A toy robot's left hand is a shell that is open toward the palm. We need the piece that closes the opening and forms the thumb.

Datum: the wrist's centre; x toward the back of the hand, y across it with the thumb at −y, z up.

- Opening: 18.5 mm wide at x −7 and 18.2 mm at x +1, centred on y 0. The underside of the hand's top wall is at z −1.9.
- The side walls' edges run through (x, z) = (−7.6, −8), (−2, −10.3), (0, −14.5) and (−0.6, −22).
- The four fingers turn on an axis at x 3.5, z −24, with a barrel of 3.5 mm radius. When they are closed, their inner face passes x −9.2, z −22.3, and the thumb must stop them there.
- A child may pull the thumb with 70 N.
- Contrast colour, no sharp edges; 300,000 a year.

Cover and thumb can be one piece, because both are outlines drawn across the hand. I mould it in ABS along y, without slides, and gate it at the thumb.

The cover is a bent plate about 2.5 mm thick and 18.1 mm wide, so it enters the opening everywhere. Its back lies a little inside the edges of the side walls, where it is cemented, and its front stands proud of them. It ends at z −20, about 1.5 mm clear of the finger barrel. Its front edges along both sides and at the lower end stand 1 to 2 mm proud of the side walls. Square, they would miss the call for no sharp edges, so they have a radius of 0.5 mm, and so do the two short edges at the sides of the lower end. The back edges stay square, for the cement.

The thumb is 6.1 mm wide and stands at the −y edge. It curves down to a rounded tip near x −9, z −22.5, where the closing fingers land on it. A slightly wider band marks its joint.

The cement is the weak spot: a 70 N pull on the thumb goes through the narrow strips along the side walls, so that bond has to be pull-tested.

The part in build123d (millimetres):

```python
"""Palm left."""

import math
from functools import cache
from build123d import *

WALL = 1.6
HAND_W = 11
PALM_R = 0.5  # radius of the cover's front edges, which stand proud of the side walls
PALM = [(-7, -2.2), (-9.3, -2.6, 1), (-9.3, -8.5, 2), (-3.3, -11.8, 2), (-1.6, -15, 2), (-2.2, -20), (0.4, -20), (0.9, -14.5, 2), (-1.2, -9.8, 2), (-6.4, -7.2, 1)]
THUMB = [(-8.5, -5, 1), (-13.6, -11, 1.5), (-12.8, -17.5, 1.5), (-9.2, -22.6, 1), (-6.6, -21, 1), (-9, -16.3, 1), (-9.2, -12.3, 1), (-5.5, -9)]
THUMB_JOINT = [(-14.1, -10.7, 0.5), (-13.7, -14, 0.5), (-8.6, -14.6, 0.5), (-8.7, -11.6, 0.5)]


def point(axis, a, b, h):
    """The point h along the axis, at (a, b) on the other two axes."""
    return Vector({"x": (h, a, b), "y": (a, h, b), "z": (a, b, h)}[axis])


def outline(axis, corners, h, inset=0, lean=0):
    """The edges through corners (a, b, rounding), drawn in by inset, at the height h + lean * b."""
    flat = [Vector(*c[:2]) for c in corners]
    sense = math.copysign(1, sum(p.cross(q).Z for p, q in zip(flat, flat[1:] + flat[:1])))
    normals = [Vector(0, 0, sense).cross(q - p).normalized() for p, q in zip(flat, flat[1:] + flat[:1])]
    flat = [p + (m + n) * (inset / (1 + m.dot(n))) for p, m, n in zip(flat, normals[-1:] + normals, normals)]
    spots = [point(axis, p.X, p.Y, h + lean * p.Y) for p in flat]
    turns = []
    for corner, before, p, after in zip(corners, spots[-1:] + spots, spots, spots[1:] + spots[:1]):
        r = corner[2] if len(corner) > 2 else 0
        ends = [p + (q - p) * min(r / (q - p).length, 0.45) for q in (before, after)]
        turns.append([ends[0], p, ends[1]] if r else [p])
    edges = []
    for turn, following in zip(turns, turns[1:] + turns[:1]):
        edges += [Edge.make_bezier(*turn)] if len(turn) > 1 else []
        edges.append(Edge.make_line(turn[-1], following[0]))
    return edges


def flank(a, b):
    """The face between two edges: a plane, if they lie in one."""
    p, q, r, s = a @ 0, a @ 1, b @ 1, b @ 0
    flat = a.geom_type == GeomType.LINE and abs((q - p).cross(s - p).normalized().dot(r - p)) < 1e-8
    return Face(Wire.make_polygon([p, q, r, s])) if flat else Face.make_surface_from_curves(a, b)


def prism(axis, corners, *levels):
    """A solid along the axis through levels (height, inset) or (height, inset, lean) of one outline."""
    rims = [outline(axis, corners, *level) for level in levels]
    return Solid(Shell([Face(Wire(rims[0])), Face(Wire(rims[-1])), *(flank(a, b) for low, high in zip(rims, rims[1:]) for a, b in zip(low, high))]))


@cache
def make_palm_left():
    w = HAND_W - WALL - 0.35
    with BuildPart() as palm:
        add(prism("y", PALM, (-w, 0), (w, 0.17)))
        corners = [point("y", *PALM[5], y) for y in (-w, w)]  # where the front meets the lower end
        fillet([edge for edge in palm.edges() if min(edge.distance_to(p) for p in corners) < 0.4], PALM_R)  # runs on up both sides, as the front's edges join smoothly
        add(prism("y", THUMB, (-w - 0.5, 0.6), (-w + 0.3, 0), (-w + 4.6, 0.08), (-w + 5.6, 0.9)))
        add(prism("y", THUMB_JOINT, (-w - 0.9, 0.6), (-w + 0.1, 0), (-w + 4.9, 0.08), (-w + 5.9, 0.7)))
    return palm.part


result = make_palm_left()
```
